- Needed: 800 a year, for the drive that rolls a robot's forearm.
- The gear sits on a 19 mm motor shaft. From the motor's face: shoulder at 6 mm, shaft end at 35 mm with an M6 thread, 6 mm key from 9 to 31 mm.
- It drives a wheel of 57 teeth, module 1.5, 20° left-hand helix, 20° pressure angle, from 30 to 42 mm. The axes are 75.02 mm apart.
- It enters with the motor through a 70 mm bore, 45 mm deep.
- Speed up to 3,700 rpm; torque 2.4 N m steady, 3.1 N m peak, both ways.
- Grease lubrication.
- Teeth stay unground after hardening, so the mesh is given 0.15 mm of play, half from this gear.

With 57 teeth opposite, the centre distance gives 37 teeth and a 59.06 mm pitch circle. At 3,700 rpm the teeth run at 11.4 m/s, where the helix brings them in gradually. This gear's helix is right-handed to suit its mate.

Load hardly matters: 3.1 / 0.0295 = 105 N on the teeth, and 38 N along the shaft. The 12 mm width follows the wheel. 42CrMo4 is chosen for wear; it is hobbed and induction hardened, then ground only in its bore.

The 62.1 mm tip circle passes the 70 mm bore with 4 mm to spare all round, so motor and gear go in together, turning along the helix.

A 34 mm hub reaches back to the shaft's shoulder. The 23 mm counterbore begins 0.5 mm past the shaft's end, so the end screw's washer clamps the gear. Washer and head end at 43.5 mm, inside the 45 mm depth.

CAD program (CadQuery, mm):

```python
"""J4 drive gear."""

import math
import cadquery as cq

PRESSURE_ANGLE = math.radians(20)
J4_HELIX = 20  # a positive helix is right-handed
J4_BACKLASH = 0.15
MODULE, COUNT = 1.5, 37  # the hob's module
START, END = 30, 42  # the teeth; z is measured from the motor's face

SHAFT, REACH = 19, 35
KEY = 6  # DIN 6885 key width
KEYWAY_TOP = SHAFT / 2 + 2.8  # DIN 6885: from the axis to the roof of the hub's keyway
SHOULDER = 6  # from the motor's face to the shaft's shoulder
SEAT = REACH + 0.5
HUB, WASHER = 34, 23
CHAMFER = 0.5

PITCH_RADIUS = MODULE * COUNT / 2 / math.cos(math.radians(J4_HELIX))
FACE_ANGLE = math.atan(math.tan(PRESSURE_ANGLE) / math.cos(math.radians(J4_HELIX)))  # the pressure angle as seen along the axis
HELIX_LEAD = 2 * math.pi * PITCH_RADIUS / math.tan(math.radians(J4_HELIX))
TIP_DIAMETER = round(2 * (PITCH_RADIUS + MODULE), 2)


def polar(r, angle):
    return (r * math.cos(math.radians(angle)), r * math.sin(math.radians(angle)))


def half_tooth(r):
    """The angle from a tooth's middle to its involute flank at radius r, in degrees."""
    slope = math.acos(min(1, PITCH_RADIUS * math.cos(FACE_ANGLE) / r))
    return math.degrees((math.pi - J4_BACKLASH / MODULE) / (2 * COUNT) + math.tan(FACE_ANGLE) - FACE_ANGLE - math.tan(slope) + slope)


def tooth_profile():
    """The toothed outline; where the teeth start, one stands on +x."""
    root, tip = PITCH_RADIUS - 1.25 * MODULE, PITCH_RADIUS + 1.1 * MODULE
    middle = 0.6 * root + 0.4 * tip

    def point(r, hand, tooth):
        return polar(r, 360 * tooth / COUNT + hand * half_tooth(r))

    profile = cq.Workplane("XY", origin=(0, 0, START)).moveTo(*point(root, -1, 0))
    for k in range(COUNT):
        if k:
            profile = profile.lineTo(*point(root, -1, k))
        profile = (
            profile.threePointArc(point(middle, -1, k), point(tip, -1, k))
            .lineTo(*point(tip, 1, k))
            .threePointArc(point(middle, 1, k), point(root, 1, k))
        )
    return profile.close()


# Helical teeth, turned to the tip diameter
blank = cq.Workplane("XY", origin=(0, 0, START)).circle(TIP_DIAMETER / 2).extrude(END - START)
teeth = tooth_profile().twistExtrude(END - START, 360 * (END - START) / HELIX_LEAD).intersect(blank)

# Hub, with the shaft's bore and the seat of the screw's washer
hub = cq.Workplane("XY", origin=(0, 0, SHOULDER)).circle(HUB / 2).extrude(START - SHOULDER)
body = (
    teeth.union(hub)
    .faces(">Z")
    .workplane(origin=(0, 0, END))
    .cboreHole(SHAFT, WASHER, END - SEAT)
)
body = body.faces("<Z").edges().chamfer(CHAMFER)

# Keyway
keyway = cq.Workplane("XY", origin=(0, 0, SHOULDER)).box(
    KEYWAY_TOP, KEY, END - SHOULDER, centered=(False, True, False)
)

result = body.cut(keyway)
```
